In a robot wrist, the output of the tilt reducer must be tied to one cheek of the forearm's fork, and the reducer's drive shaft passes out through the same joint to a belt pulley. Take the output's face as zero and measure outward, and angles anticlockwise from the forearm's forward direction, seen from outside: the output has a Ø40 recess 2.3 mm deep, eight M4 threads on a 56 mm circle, the first at 0°, and on the same circle at 22.5° a hole for a 4 mm pin, which must not be pressed in there, as that would load the reducer's bearing; the cheek has a Ø68 bore ending in a face at 10 mm, with six M4 threads on a 75.5 mm circle, the first at 30°, and on the same circle at 180° a fixed 4 mm pin, inside a Ø84 room that is open at 19 mm. The shaft brings a 12 × 24 × 6 ball bearing at 9 to 15 mm, which must be free to move endways, and a Ø15 track for a 21 × 3 lip seal against grease. Peak torque is 73 N m; 600 are needed yearly.

All the seats lie on one axis, so the part is turned from 6061-T6 and then drilled and reamed.

Outside it has three steps: a Ø40 pilot for the output, Ø68 for the cheek's bore, and a Ø83 rim 5 mm thick on the cheek's face. Eight long M4 screws go through 15 mm into the output, and six short ones through the rim into the cheek. All their heads end flush with the cheek at 19 mm. The inner circle carries the most: 73 N m at 28 mm is 2.6 kN, against some 4.8 kN of friction under eight screws at about 4 kN each. Of two reamed holes, one holds the pressed-in pin for the output, and the other fits over the cheek's pin.

Inside, the seal sits at the grease end and the bearing at the outer end. The bearing's bore is 24.01 mm, a sliding fit, with 1 mm behind it for a wave spring that takes up the play.

The model, in CadQuery:

```python
"""Bend flange.

z runs outward from the middle of the fork, so the output's face, the brief's zero, is at z = 53; x points forward along the forearm.
"""

import math
import cadquery as cq

SLIP = 0.04
BEARING_GRIP = 0.01
M4_CLEAR = 4.5  # clearance hole
PIN_D = 4  # the dowel's diameter


def polar(r, angle):
    return r * math.cos(math.radians(angle)), r * math.sin(math.radians(angle))


J5_FLANGE_D, J5_FLANGE_BORE, J5_FLANGE_X = 83, 68, 63
J5_FLANGE_END = 68
SHAFT_BEARING = (12, 24, 6)  # 6901, sealed, with clearance C3
J5_FACE, J5_PILOT = 53, (40, 2)
BEARING_SHOULDER, SHAFT_COLLAR = 20.5, 15
FLOATING_BORE = SHAFT_BEARING[1] + BEARING_GRIP
J5_BEARING_X = J5_FLANGE_END - SHAFT_BEARING[2]
WAVE_SPRING = (21.4, 23.6, 1)
BEND_SEAL, BEND_SEAL_X = (SHAFT_COLLAR, 21, 3), J5_FACE - J5_PILOT[1]  # the lip seal's shaft, outside and width, and its place; it keeps the grease from the belt

chamfer = 0.4
pilot_r = (J5_PILOT[0] - SLIP) / 2
spigot_r = (J5_FLANGE_BORE - SLIP) / 2
flange_r = J5_FLANGE_D / 2
seal_r = BEND_SEAL[1] / 2
lip_r = (BEND_SEAL[0] + 2) / 2
shoulder_r = BEARING_SHOULDER / 2
bearing_r = FLOATING_BORE / 2
seal_end = BEND_SEAL_X + BEND_SEAL[2]
lip_end = seal_end + 2
shoulder_end = J5_BEARING_X - WAVE_SPRING[2]

outside = [
    (pilot_r - chamfer, BEND_SEAL_X),
    (pilot_r, BEND_SEAL_X + chamfer),
    (pilot_r, J5_FACE),
    (spigot_r - chamfer, J5_FACE),
    (spigot_r, J5_FACE + chamfer),
    (spigot_r, J5_FLANGE_X),
    (flange_r - chamfer, J5_FLANGE_X),
    (flange_r, J5_FLANGE_X + chamfer),
    (flange_r, J5_FLANGE_END - chamfer),
    (flange_r - chamfer, J5_FLANGE_END),
]
bore = [
    (seal_r + chamfer, BEND_SEAL_X),
    (seal_r, BEND_SEAL_X + chamfer),
    (seal_r, seal_end),
    (lip_r + chamfer, seal_end),
    (lip_r, seal_end + chamfer),
    (lip_r, lip_end - chamfer),
    (lip_r + chamfer, lip_end),
    (shoulder_r, lip_end),
    (shoulder_r, shoulder_end - chamfer),
    (shoulder_r + chamfer, shoulder_end),
    (bearing_r, shoulder_end),
    (bearing_r, J5_FLANGE_END - chamfer),
    (bearing_r + chamfer, J5_FLANGE_END),
]

# A round body about z from its half section: points (r, z)
blank = cq.Workplane("XZ").polyline(outside + bore[::-1]).close().revolve(360, (0, 0), (0, 1))

result = (
    blank.faces(">Z").workplane(origin=(0, 0, 0))
    # J5 flange screws
    .polarArray(75.5 / 2, 30, 360, 6).hole(M4_CLEAR)
    # J5 output screws
    .polarArray(56 / 2, 0, 360, 8).hole(M4_CLEAR)
    # dowels of both joints
    .pushPoints([polar(37.75, 180), polar(28, 22.5)]).hole(PIN_D)
)
```
